Design the upper cover of a patrol robot's electronics bay, 50 a year, rainproof and removable in one lift. Heights are from the flange it stands on, x runs rearward from the middle axle and y to the robot's right from the centre line. The flange's opening is an octagon of 392 x 266 mm, with corners at (x, y) = (191, ±66.5), (152, ±133), (-169.5, ±133) and (-201, ±67.5), and its outside one of 468 x 396 mm, with corners at (220, ±122), (172, ±198), (-200, ±198) and (-248, ±150); a 6 mm foam gasket on it is to be pressed to 4 mm. Four hold-down tabs, tapped M4 at 18 mm height, present their outer faces at x = -208.5, y = ±46 mm and at x = 134, y = ±138.5 mm. On top, at 188 mm, a camera neck's foot clamps the cover to four posts at x = -46 and 60, y = ±60 mm, which take the neck's load, and to a 3 mm backing plate, which takes that of the other gear on the deck. The neck's drive hangs through from x = -63 to 29 and y = ±31 mm. Each side carries a lamp bar 142 mm long and 24 mm high, centred at x = -70 mm and 41 mm height, with M3 screws 55 mm either way and its lead through the middle. The deck also takes the foot's fifth M5 screw, into the backing plate, at x = 60, y = 0; M4 screws of the other gear at x = -125, y = ±36 and at x = 138, y = ±20 mm; a 22 mm stop button at x = 100, y = 72 mm; and 16 mm cable holes at (x, y) = (-97, 0), (106, -45) and (40, 46). M4 screws join the backing plate to each side slope at x = -117, -77, 58 and 58 mm, at heights of 106, 147, 150 and 106 mm, and to the rear slope at y = ±34 mm, 169 mm high. The rear wall carries a console on 2.9 mm tapping screws at y = ±55 mm, 18 and 66 mm high, with a 16 mm cable hole at y = 0, 42 mm high. Each rear corner has an M6 pilot lamp at 50 mm and a plugged 10 mm hole at 102 mm.

Since the posts and the backing plate carry what stands on the deck, the cover needs only to keep its shape and shed water. I make it from 1.52 mm 5052 sheet: one laser-cut blank, folded on sixteen lines and welded at the corners, then powder-coated. At 50 a year that avoids a press tool.

The plan is an octagon of 410 x 280 mm, which lands on the flange all round and puts the walls against the tabs. The rim ends 4 mm above the flange, which sets the gasket's squeeze. The walls stand upright to 80 mm, so lamp bars and tabs meet flat vertical faces. Above that they slope in to a level deck of 285 x 230 mm, and rain runs off.

The opening for the neck's drive is 104 x 68 mm, at least 3 mm larger all round. The backing plate stiffens the deck, so the sheet needn't be thicker everywhere. The inner edges of neighbouring walls and slopes stand 1.1 to 1.4 mm apart, measured level, to leave a root gap for the weld. For that, the distance that each wall keeps from its neighbour's inner face, square to that face, follows the corner's turn. An even 0.6 mm would suit the side walls' ends. But the front and rear walls meet their neighbours at a turn of only 26 and 30 degrees, and there it would leave about 2.8 and 2.4 mm, too wide to bridge in 1.52 mm sheet; they keep 0.24 and 0.29 mm instead. Up the slopes every gap would widen if each slope's top were only as wide as the start of its fold at the deck: with the even 0.6 mm, to about 3.3 mm at the front wall, 3.0 mm at the rear one and 2.6 mm at the side walls. So each slope's top runs 0.3 to 1.1 mm past either end of its fold. The folds round the deck keep square ends, as a relief where two of them meet. Within their height of 1 to 2 mm the gap still opens to about 1.7 mm at the front wall, 1.8 mm at the rear one and 2.6 mm at the side walls; the welder fills these eight spots with rod at the start of each seam.

CAD program (CadQuery, mm):

```python
"""Hood, the cover. Here z is the height above the ground: the flange that it stands on is at z = 412. x and y are as in the brief."""

import math
import cadquery as cq

UP = cq.Vector(0, 0, 1)
AFT = (1, 0, 0)
BOTH = (-1, 1)


def sin(degrees):
    return math.sin(math.radians(degrees))


def cos(degrees):
    return math.cos(math.radians(degrees))


def tan(degrees):
    return math.tan(math.radians(degrees))


def grid(us, vs):
    return [(u, v) for u in us for v in vs]


def pair(half, centre=0):
    return (centre - half, centre + half)


THIN = 1.52
CLEAR = {3: 3.4, 4: 4.5, 5: 5.5, 6: 6.6}  # ISO 273 medium
SEAM = 1.1  # the least root gap between the inner edges of neighbouring walls, measured level; the corner weld's bead is left out
SHOULDER_Z = 412
HOOD_PLAN, HOOD_INSETS, HOOD_KNEE, DECK_Z = [(200, 65), (156, 140), (-174, 140), (-210, 65)], (50, 45, 25, 74, 75), 492, 600
HOOD_BACK, HOOD_Y, GASKET_T, GASKET_SQUEEZE = HOOD_PLAN[0][0], HOOD_PLAN[1][1], 6, 2
HOOD_LEAN = math.degrees(math.atan2(HOOD_INSETS[2], DECK_Z - HOOD_KNEE))
HOOD_SCREWS, HOOD_REAR_SCREWS = [(-117, 518), (-77, 559), (58, 562), (58, 518)], grid(pair(34), [581])  # x, z on each side slope; y, z on the rear one
HOOD_PLUG_Z, HOOD_PLUG_HOLE = 514, 10  # in the middle of each rear corner's slope
CLEAT_Z = SHOULDER_Z + 18
CLEAT_SPOTS = [(HOOD_PLAN[3][0], s * 46, 180) for s in BOTH] + [(134, s * HOOD_Y, s * 90) for s in BOTH]  # x, y and heading, all open to a straight driver
STROBE_X = -70
STROBE_Z = 453
STROBE_SCREWS = pair(55)
PILOT_LAMP_Z, PILOT_LAMP_CORNER = 462, 22
GROMMET_HOLE = 16
STOP_SPOT, STOP_HOLE = (100, 72), 22.3
POSTS = grid((-46, 60), pair(60))
BAR_X = -133
BAR = 15.875
BAR_SCREWS = grid([BAR_X + BAR / 2], pair(36))
REAR_PANEL = (124, 0, 622)
STAND_SCREWS = grid([138], pair(20))
CONSOLE_SCREWS = grid(pair(55), (430, 478))
READOUT_PORT = 454
NECK_X = -32
FOOT_SCREW = (POSTS[-1][0], 0)  # between the two in the rear posts
YAW_FLANGE = (62, 8)
FOOT_PORT = (40, 46)
TAPPING_CLEAR = 3.3


def at_x(x, spots):
    return [(x, y, z) for y, z in spots]


def mirrored(half):
    """The corners of a whole outline from those of its +v half."""
    return half + [(u, -v) for u, v in reversed(half)]


def drilled(body, spots, way, d):
    """The body with holes through its sheet, from spots on a face whose normal is way."""
    for spot in spots:
        face = cq.Workplane(cq.Plane(spot, normal=way))
        body = body.copyWorkplane(face).circle(d / 2).cutBlind(-THIN)
    return body


def tub(plan, insets, base, knee, rim, t):
    """The facets and bends of an eight-sided shell that is folded from one blank: a flat base, sloping walls to the knee, upright ones to the rim."""
    corners, walls = [cq.Vector(*c) for c in mirrored(plan)], []
    for a, b, inset in zip(corners, corners[1:] + corners[:1], [*insets[1:], *insets[-2::-1]]):
        along = (b - a).normalized()
        out, angle = along.cross(UP), math.degrees(math.atan2(base - knee, inset))
        reach = out.dot(a)
        # the section's two corners, s from the middle and h down from the base, at t and 2 * t inside the outer face
        inner, centres = [
            [(reach - inset - d * tan(angle / 2), d), (reach - d, base - knee + d * tan(45 - angle / 2))]
            for d in (t, 2 * t)
        ]
        inner.append((reach - t, base - rim))
        on_bend = lambda k, turn, r, centres=centres: (centres[k][0] + r * sin(turn), centres[k][1] - r * cos(turn))
        walls.append((along, out, angle, inner, on_bend))

    def span(k, s, h):
        """How far wall k runs either way, s from the middle and h from the base, before it meets its neighbours."""
        limits = []
        for _, out, _, inner, on_bend in (walls[k - 1], walls[(k + 1) % 8]):
            (s0, h0), (s1, h1) = inner[:2]
            reach = on_bend(0, 0, t)[0] if h < t + 1e-6 else min(s0 + (s1 - s0) * (h - h0) / (h1 - h0), s1)
            square = SEAM * (out - walls[k][1]).Length / 2  # the gap times the sine of half the corner's turn
            limits.append((reach - square - s * out.dot(walls[k][1])) / out.dot(walls[k][0]))
        return limits

    solids, floor = [], []
    for k, (along, out, angle, inner, on_bend) in enumerate(walls):
        spans = []
        for bend, turns in enumerate([(0, angle / 2, angle), (angle, angle / 2 + 45, 90)]):
            limits = [span(k, *on_bend(bend, turn, t)) for turn in turns]
            u0, u1 = max(a for a, _ in limits), min(b for _, b in limits)
            inside, outside = [[on_bend(bend, turn, r) for turn in turns] for r in (t, 2 * t)]
            fold = (
                cq.Workplane(cq.Plane(along * u0 + UP * base, out, along))
                .moveTo(*inside[0])
                .threePointArc(inside[1], inside[2])
                .lineTo(*outside[2])
                .threePointArc(outside[1], outside[0])
                .close()
                .extrude(u1 - u0)
            )
            solids.append(fold.val())
            spans.append((u0, u1))
        top = on_bend(0, angle, t)  # here the slope runs past the square ends of its fold, to keep the root gap
        for turn, low, high, (a, b) in [
            (angle, top, on_bend(1, angle, t), (span(k, *top), spans[1])),
            (90, on_bend(1, 90, t), inner[2], (spans[1], spans[1])),
        ]:
            length = math.dist(low, high)
            facet = (
                cq.Workplane(cq.Plane(out * low[0] + UP * (base - low[1]), along, out * sin(turn) + UP * cos(turn)))
                .polyline([(a[0], 0), (a[1], 0), (b[1], -length), (b[0], -length)])
                .close()
                .extrude(t)
            )
            solids.append(facet.val())
        for u in spans[0]:
            p = out * on_bend(0, 0, t)[0] + along * u
            floor.append((p.x, p.y))
    deck = cq.Workplane("XY", origin=(0, 0, base - t)).polyline(floor).close().extrude(t)
    return cq.Workplane(obj=deck.val().fuse(*solids, tol=1e-4).clean())


def on_corner(distance, z, s):
    """A spot on the rear corner wall, from where it meets a side wall, and that wall's normal; s is the side."""
    a, b = cq.Vector(*HOOD_PLAN[1]), cq.Vector(*HOOD_PLAN[0])
    along = (b - a).normalized()
    p = a + along * distance
    return (p.x, s * p.y, z), (-along.y, s * along.x, 0)


def on_hood(s):
    """The screws in one of the hood's slopes, and its normal."""
    way = (0, s * cos(HOOD_LEAN), sin(HOOD_LEAN))
    return [(x, s * (HOOD_Y - (z - HOOD_KNEE) * tan(HOOD_LEAN)), z) for x, z in HOOD_SCREWS], way


def on_slope(k, along, z):
    """A spot on the slope of the hood's wall k, from the rear (0) round the far side to the front (4), and that slope's normal."""
    corners = [cq.Vector(*c) for c in mirrored(HOOD_PLAN)]
    a, b, rise = corners[k - 1], corners[k], DECK_Z - HOOD_KNEE
    run, inset = (b - a).normalized(), HOOD_INSETS[min(k, 8 - k)]
    out = run.cross(UP)
    spot = (a + b) * 0.5 + run * along - out * (inset * (z - HOOD_KNEE) / rise) + UP * z
    return spot, out * rise + UP * inset


PILOT_LAMPS = [on_corner(PILOT_LAMP_CORNER, PILOT_LAMP_Z, s) for s in BOTH]
HOOD_PLUGS, HOOD_REAR = [on_slope(k, 0, HOOD_PLUG_Z) for k in (1, 7)], [on_slope(0, y, z) for y, z in HOOD_REAR_SCREWS]
DECK_PORTS = [(BAR_X + 36, 0), (REAR_PANEL[0] - 18, -45)]  # cables to the deck box and the panels

hood = tub(HOOD_PLAN, HOOD_INSETS, DECK_Z, HOOD_KNEE, SHOULDER_Z + GASKET_T - GASKET_SQUEEZE, THIN)

# What passes through the deck
neck_x0, neck_x1 = NECK_X - YAW_FLANGE[0] / 2 - 3, NECK_X + 70
neck = (
    cq.Workplane("XY", origin=((neck_x0 + neck_x1) / 2, 0, DECK_Z - THIN))
    .rect(neck_x1 - neck_x0, YAW_FLANGE[0] + 6)
    .extrude(THIN)
    .edges("|Z")
    .fillet(6)
)
hood = (
    hood.cut(neck)
    .copyWorkplane(cq.Workplane("XY", origin=(0, 0, DECK_Z)))
    .pushPoints(POSTS + [FOOT_SCREW])
    .circle(CLEAR[5] / 2)
    .cutBlind(-THIN)
    .pushPoints([STOP_SPOT])
    .circle(STOP_HOLE / 2)
    .cutBlind(-THIN)
    .pushPoints(DECK_PORTS + [FOOT_PORT])
    .circle(GROMMET_HOLE / 2)
    .cutBlind(-THIN)
    .pushPoints(BAR_SCREWS + STAND_SCREWS)
    .circle(CLEAR[4] / 2)
    .cutBlind(-THIN)
)

for s in BOTH:
    hood = drilled(hood, *on_hood(s), CLEAR[4])
    hood = drilled(hood, [(STROBE_X + u, s * HOOD_Y, STROBE_Z) for u in STROBE_SCREWS], (0, s, 0), CLEAR[3])
    hood = drilled(hood, [(STROBE_X, s * HOOD_Y, STROBE_Z)], (0, s, 0), 6.5)
for spot, way in PILOT_LAMPS:
    hood = drilled(hood, [spot], way, 6.5)
for x, y, heading in CLEAT_SPOTS:
    hood = drilled(hood, [(x, y, CLEAT_Z)], (cos(heading), sin(heading), 0), CLEAR[4])
hood = drilled(hood, at_x(HOOD_BACK, CONSOLE_SCREWS), AFT, TAPPING_CLEAR)
hood = drilled(hood, [(HOOD_BACK, 0, READOUT_PORT)], AFT, GROMMET_HOLE)
for places, d in ((HOOD_PLUGS, HOOD_PLUG_HOLE), (HOOD_REAR, CLEAR[4])):
    for spot, way in places:
        hood = drilled(hood, [spot], way, d)

result = hood
```
